This rail is the lower side member of a subsea vehicle's aluminium frame, and the same piece should serve port and starboard, 12 a year. With stations in millimetres from midway between the two cross-rails, aft positive, cross-rails 60 wide and 80 high meet its inner face at ±675, posts 60 square stand on it there, a brace's foot covers 716 to 774 on top, and a valve pack takes two level M10 bolts at mid-height, at −28 and 232 to port but −232 and 28 to starboard; a float's post stands on the port rail at −295, and two bearers meet the starboard one at 455 and 605. At 3 g equipment puts 1.7 kN between the cross-rails and each post sends 6 kN straight down to the skid that the rail lies on, all in sea water.

Box tube in 6061-T6, 60 wide and 80 high, matches the posts' width and the cross-rails' height, so the welded corners come out flush. The wall is 12 mm.

With 1.7 kN at the middle of a 1,290 mm span, bending is 548 N m. Over a modulus of 50,800 mm³ that is 11 MPa, so the rail is stiff rather than hard worked.

It runs from −705, flush with the front post, to 775, just past the brace's foot: 1,480 mm in all.

The pack's bolts fall at different stations on the two sides. Drilling all four 11 mm holes, at ±28 and ±232, makes one rail fit both; each side leaves two unused. They lie at mid-height, where bending stress is least.

Both ends stay open to flood and drain, with their edges broken.

The part in CadQuery (millimetres):

```python
"""Base side rail."""

import cadquery as cq

SIDES = (-1, 1)
CLEAR = {3: 3.4, 4: 4.5, 5: 5.5, 6: 6.6, 8: 9, 10: 11, 12: 13.5, 16: 17.5, 20: 22}
RAIL_W, RAIL_H, RAIL_WALL = 60, 80, 12
BEAM_W = 60
POST_X = 675
BASE_STERN = 775
PACK_X = 102
STAND_BOLTS = 260


def sided(side, x):
    """Where something stands that is at x to port: the starboard side is laid out end for end."""
    return -side * x


def cross_holes(stations, d):
    return (
        cq.Workplane("XZ")
        .pushPoints([(x, 0) for x in stations])
        .circle(d / 2)
        .extrude(RAIL_W / 2 + 1, both=True)
    )


def make_base_side_rail():
    a = -POST_X - BEAM_W / 2
    stations = [sided(side, PACK_X) + s * STAND_BOLTS / 2 for side in SIDES for s in SIDES]
    return (
        cq.Workplane("YZ", origin=(a, 0, 0))
        .rect(RAIL_W, RAIL_H)
        .rect(RAIL_W - 2 * RAIL_WALL, RAIL_H - 2 * RAIL_WALL)
        .extrude(BASE_STERN - a)
        .cut(cross_holes(stations, CLEAR[10]))
    )


result = make_base_side_rail()
```
